- Input shaft and worm in one, driving a bronze gear at 10:1. It turns at 1,750 rpm either way with 10.2 N m, splashed with oil at up to 93 °C.
- Datum: middle of the worm, z toward the motor.
- Gear: axis 50.8 mm away at z = 0, 30 teeth, pitch radius 40.5. In its middle plane the flanks are straight and tangent to a circle of radius 16 about its axis. Teeth stand 1.8 above the pitch circle and take 55% of the pitch. Backlash 0.28, half of it cut from the gear's teeth and half from the worm's thread. Both are right-handed. At least three teeth must share the load.
- Mesh forces: 2,270 N along the shaft, 990 N across it, 980 N away from the gear.
- Two taper bearings, bore 25, width 15, inner faces at z = ±42.9.
- Seal sleeve, bore 20, from z = 67 to 79.
- Coupling hub: 17.46 bore, 35 long, 4.76 key; shaft ends at z = 121.
- A closed cover stands at z = -66.
- It enters through a 54 mm bore.
- 1,000 a year.

At 10:1 against 30 teeth the worm has three starts. To keep three teeth loaded it is waisted: 24.2 mm over the thread at the middle and 29.4 mm at the ends, with 28 mm of thread spanning 42° of the gear. The flanks are eased by a few hundredths of a millimetre toward the ends, so that a tooth enters with a little extra gap.

The root at the waist is 15.8 mm. The mesh forces bend it with about 41 N m, which is 106 MPa. Heat-treated 42CrMo4 carries that easily, and nitriding gives the flanks a hard skin against bronze.

The shaft is turned from bar, and the hourglass threads are milled on five axes. Necks taper to 21 mm beside the thread so the cutter can run out. From the 30 mm shoulders the diameters only fall toward the motor, through 25, 20 and 17.46 mm, so bearing and sleeve go on from the end. Seats are ground after nitriding.

The part in build123d (millimetres):

```python
"""Worm."""

from math import asin, cos, pi, sin, sqrt
from build123d import *

CENTRES = 50.8
WORM_FACE = 63.5
WORM_BORE = 54
THICK, MEDIUM, THIN = 0.25, 0.13, 0.08  # shim leaves of 0.010, 0.005 and 0.003 in
SHIM = THICK + MEDIUM + THIN
END_PLAY = 0.08  # of the worm in its bearings
STARTS, TEETH = 3, 30
RATIO = TEETH / STARTS
PITCH_R, BASE_R = 40.5, 16
ADDENDUM, DEDENDUM, ROOT_R = 1.8, 2.4, 1
TOOTH_SHARE, BACKLASH = 0.55, 0.28
THREAD_HALF = 14
THREAD_END = 20
NECK_D = 21
SHOULDER_D = 30
ENTRY_RELIEF, RELIEF_FROM, RELIEF_AT = 0.1, 16, 26  # the thread thins toward its ends, between these degrees from the waist
WORM_BEARING = dict(bore=25, od=47, width=15, cone=15, cup=11.5, rollers=19, roller=5.2, race=15.996, lean=13.995, apex=-65.17, reach=74.429)
WORM_CARRIER = dict(d=86, flange=8, circle=70, start=45, seal=38, shaft=20,
                    screw=22.2, bore=WORM_BORE, play=0.02, spigot=18, hub=None, cup_z=-6, shoulder=42, floor=2, bearing=WORM_BEARING)
INPUT_D, INPUT_STEP, INPUT_END, INPUT_KEY, INPUT_KEYWAY = 17.46, 82, 121, 4.76, 31
CONE_GRIP = 0.02
WORM_CONE = WORM_FACE + SHIM + WORM_CARRIER["cup_z"] - WORM_BEARING["width"] - END_PLAY / 2
WORM_TAIL = 64


def half_tooth(radius):
    """Half the angle of a gear tooth in the middle plane, in radians, before backlash."""
    return TOOTH_SHARE * pi / TEETH + asin(BASE_R / radius) - asin(BASE_R / PITCH_R)


def keyway_floor(d, key):
    """From the shaft's axis: the keyway is half a key deep at its sides."""
    return (sqrt(d**2 - key**2) - key) / 2


FLANK_PLAY = BACKLASH / 4 / PITCH_R
WAIST_R = CENTRES - PITCH_R + ADDENDUM
CREST_R = CENTRES - sqrt((PITCH_R - ADDENDUM)**2 - THREAD_HALF**2)


def worm_outline(side):
    """Two runs of corners from the input (1) or blind (-1) end in to the hourglass: the journal and the neck."""
    seat, sleeve, r = (WORM_BEARING["bore"] + CONE_GRIP) / 2, (WORM_CARRIER["shaft"] + CONE_GRIP) / 2, INPUT_D / 2
    end = [(r - 0.8, INPUT_END), (r, INPUT_END - 0.8), (r, INPUT_STEP), (sleeve - 0.5, INPUT_STEP), (sleeve, INPUT_STEP - 1), (sleeve, WORM_TAIL)]
    journal = [(seat - 0.5, WORM_TAIL), (seat, WORM_TAIL - 0.8), (seat, WORM_CONE)]
    neck = [(SHOULDER_D / 2, WORM_CONE), (SHOULDER_D / 2, WORM_CONE - 4), (NECK_D / 2, THREAD_END), (CREST_R, THREAD_HALF + 1), (CREST_R, THREAD_HALF)]
    return [[(r, side * z) for r, z in run] for run in (end + journal if side > 0 else journal, neck)]


def entry_relief(angle):
    """How much each flank of the thread is eased that many degrees from the waist, in radians of the gear."""
    return ENTRY_RELIEF / PITCH_R * (max(abs(angle) - RELIEF_FROM, 0) / (RELIEF_AT - RELIEF_FROM))**2


def thread_groove():
    """The room that one gear tooth sweeps through the turning worm."""
    with BuildPart() as groove:
        for angle in range(-34, 35, 2):
            corners = [(r, side * (half_tooth(r) + FLANK_PLAY + entry_relief(angle))) for side in (1, -1) for r in (PITCH_R + side * DEDENDUM, PITCH_R - side * DEDENDUM)]
            with BuildSketch(Rot(Z=RATIO * angle) * Pos(X=CENTRES) * Rot(Y=angle) * Rot(X=90)) as tooth:
                Polygon(*[(-r * cos(a), r * sin(a)) for r, a in corners[::-1]], align=None)
                fillet(tooth.vertices().group_by(Axis.X)[0], ROOT_R)
        loft()
    return groove.part


groove = thread_groove()
front, back = (journal + neck for journal, neck in (worm_outline(1), worm_outline(-1)))
with BuildPart() as worm:
    with BuildSketch(Plane.XZ):
        with BuildLine():
            Polyline(*front[::-1], (0, INPUT_END), (0, -WORM_TAIL), *back)
            ThreePointArc(back[-1], (WAIST_R, 0), front[-1])
        make_face()
    revolve(axis=Axis.Z)
    for k in range(STARTS):
        add(groove, rotation=(0, 0, 360 * k / STARTS), mode=Mode.SUBTRACT)
    with BuildSketch(Plane.ZY.offset(keyway_floor(INPUT_D, INPUT_KEY))), Locations((INPUT_END, 0)):
        SlotOverall(2 * INPUT_KEYWAY, INPUT_KEY)
    extrude(amount=INPUT_KEY, mode=Mode.SUBTRACT)

result = worm.part
```
